Between the two air ports of a vane actuator stands a fixed wall; please design it. Positions are from the shaft axis. The chamber is 26 mm across and 16 high, with corners of radius 1, and the turning hub is 9 across. Two 2 mm steel dowels run from floor to roof, 3.2 either side of the wall's centre plane, 8.75 from the axis. A rubber frame seal goes round the wall in that plane: 2 thick, 2 deep, 8.9 by 16.4 outside, to be squeezed 0.2 on every side. The ports are 1.2 mm holes in the chamber's wall, 5.5 either side of the centre plane, and must stay open. Pressure is up to 0.7 MPa from either side. The air is filtered but slightly oily. Yearly need: 1,000.

The load is 0.7 × 16 × 8.5 = 95 N, first one way, then the other. The two dowels carry it. Treated as simple beams over 16 mm, they see 48 × 16 / 8 / 0.785 = about 120 MPa. The block itself only holds the seal and spreads the load, so moulded acetal is enough, and it stands the oil.

Its flanks are round, 11 mm across at the dowels and about 9 mm at the chamber's wall. Straight flanks 11 mm apart would cover half of each port.

The block stays 0.15 mm clear of the chamber and 0.25 mm clear of the hub, so only the rubber touches. The seal's groove is 2.2 mm wide at its mouth and leaves about 1 mm of wall to each dowel hole. The holes are 2.15 mm, so the block slides down over both pins. Flanks and groove are drafted both ways from half height, where the mould parts.

CAD program (CadQuery, mm):

```python
"""Partition."""

import math
import cadquery as cq

SLIP = 0.02
CHAMBER_D, CHAMBER_H, CHAMBER_CORNER = 26, 16, 1
HUB_D = 9
LINING_GAP = 0.25
PARTITION_D, PARTITION_Y, PARTITION_GAP, PARTITION_HOLE = 11, -(CHAMBER_D + HUB_D) / 4, 0.15, 2.15
FRAME_BAND = 2
FRAME_GROOVE = 2.2
FRAME_SQUEEZE = 0.2
DOWEL_X = 3.2
DOWELS = [(-DOWEL_X, PARTITION_Y), (DOWEL_X, PARTITION_Y)]
DRAFT = 1


def chamber(grow):
    """The chamber, larger all round by grow."""
    return (
        cq.Workplane("XY")
        .cylinder(CHAMBER_H + 2 * grow, CHAMBER_D / 2 + grow)
        .edges("%CIRCLE")
        .fillet(CHAMBER_CORNER + grow)
    )


FRAME_L, FRAME_H = (CHAMBER_D - HUB_D) / 2 + 2 * FRAME_SQUEEZE, CHAMBER_H + 2 * FRAME_SQUEEZE

section = (
    cq.Sketch()
    .push([(0, PARTITION_Y)])
    .circle(PARTITION_D / 2)
    .reset()
    .circle(CHAMBER_D / 2 - PARTITION_GAP, mode="i")
    .circle(HUB_D / 2 + LINING_GAP, mode="s")
    .clean()
)
block = (
    cq.Workplane("XY")
    .placeSketch(section)
    .extrude(CHAMBER_H / 2 - PARTITION_GAP, taper=DRAFT / 2)
    .intersect(chamber(SLIP - PARTITION_GAP))
)

# the groove for the frame seal, its flanks drafted from the middle
half, flare = FRAME_GROOVE / 2, FRAME_H / 2 * math.tan(math.radians(DRAFT / 2))
core = (
    cq.Workplane("XY", origin=(0, PARTITION_Y, 0))
    .rect(PARTITION_D, FRAME_L - 2 * FRAME_BAND + 2 * flare)
    .extrude(FRAME_H / 2 - FRAME_BAND, taper=DRAFT / 2)
)
groove = (
    cq.Workplane("XZ")
    .polyline([(-half + flare, 0), (half - flare, 0), (half, FRAME_H / 2), (-half, FRAME_H / 2)])
    .close()
    .extrude(CHAMBER_D)
    .cut(core)
)

dowel_holes = (
    cq.Workplane("XY")
    .pushPoints(DOWELS)
    .circle(PARTITION_HOLE / 2)
    .extrude(CHAMBER_H / 2, both=True)
)

result = block.cut(groove).mirror("XY", union=True).cut(dowel_holes)
```
